A blast head weighing up to 9.4 kg with its load slides 40 mm along two fixed 12 mm rods. This part, one for each rod, carries the slide's bearings. 120 a year.

Heights are above the underside of the head's sliding block.
- Block: 80 mm high, with a 22 mm bore for this part and M6 set screws from the side at 34 and 68 mm. At the end of the stroke its underside rests on a plate.
- Round the rod, from 80 mm up, a spring of 25 mm inside diameter presses on the block.
- With the block fully raised, a fixed bar stands 174 mm up.
- Bearings to be carried: dry bushes 12 × 14 × 20 mm, and rod wipers 12 × 18 × 4 mm against grit at both ends.
- The brush pushes on the head 49 mm away from the rods. The slide must not stick.

A push 49 mm off the rods loads the bushes with 49 / spacing of itself. Bushes within the 80 mm block, behind their wipers, could stand only about 52 mm apart, and the pair at each level would take 94% of the push. A sleeve that runs on up inside the spring sets them 143 mm apart, and each pair takes 34%.

The sleeve is therefore 171 mm long, from 1 mm above the block's underside to 172 mm. That clears the resting plate by 1 mm and the bar by 2 mm. Below 80 mm it is 21.96 mm across, to slide into the block; above, it is 24 mm. The step rests on the block's top and sets the height, and the spring still passes over.

It is turned from 6061-T6, so that the seats at both ends share one axis. Each end has an 18 mm seat for the wiper and a 14 mm seat for the bush. Between them a 13 mm bore clears the rod.

The model, in build123d:

```python
"""Guide sleeve. Its origin is level with the slider's underside; each end takes a bush and a wiper."""

from build123d import *

FIT = 0.04
LEAD = 0.5  # lead-in chamfer
SLIDER_H = 80
GUIDE_D, GUIDE_SEAT, GUIDE_BORE, GUIDE_ENDS = 24, 22, 13, (1, 172)
SLIDE_BUSH_D, SLIDE_BUSH_L, WIPER_D, WIPER_L = 14, 20, 18, 4


def outline(points, plane=Plane.XY):
    """A face through corners (u, v) or (u, v, radius)."""
    face = Face(Wire.make_polygon([(*p[:2], 0) for p in points]))
    for u, v, radius in (p for p in points if len(p) > 2):
        face = face.fillet_2d(radius, [face.vertices().sort_by_distance((u, v, 0))[0]])
    return plane * (face if face.normal_at().Z > 0 else -face)


def half_section(*points):
    """The half section of a turned piece, from corners (diameter, z) or (diameter, z, chamfer)."""
    corners, cut = [Vector(p[0] / 2, p[1]) for p in points], []
    for k, (point, corner) in enumerate(zip(points, corners)):
        sides = (corners[k - 1], corners[(k + 1) % len(corners)])
        cut += [corner + (s - corner).normalized() * point[2] for s in sides] if len(point) > 2 else [corner]
    return outline([(c.X, c.Y) for c in cut], Plane.XZ)


low, high = GUIDE_ENDS
seats = [(WIPER_D, 0, 0.3), (WIPER_D, WIPER_L), (SLIDE_BUSH_D, WIPER_L, 0.3), (SLIDE_BUSH_D, WIPER_L + SLIDE_BUSH_L), (GUIDE_BORE, WIPER_L + SLIDE_BUSH_L)]
outside = [(GUIDE_SEAT - FIT, low, LEAD), (GUIDE_SEAT - FIT, SLIDER_H), (GUIDE_D, SLIDER_H), (GUIDE_D, high, 1)]
with BuildPart() as sleeve:
    revolve(half_section(*outside, *[(p[0], high - p[1], *p[2:]) for p in seats], *[(p[0], low + p[1], *p[2:]) for p in seats[::-1]]))

result = sleeve.part
```
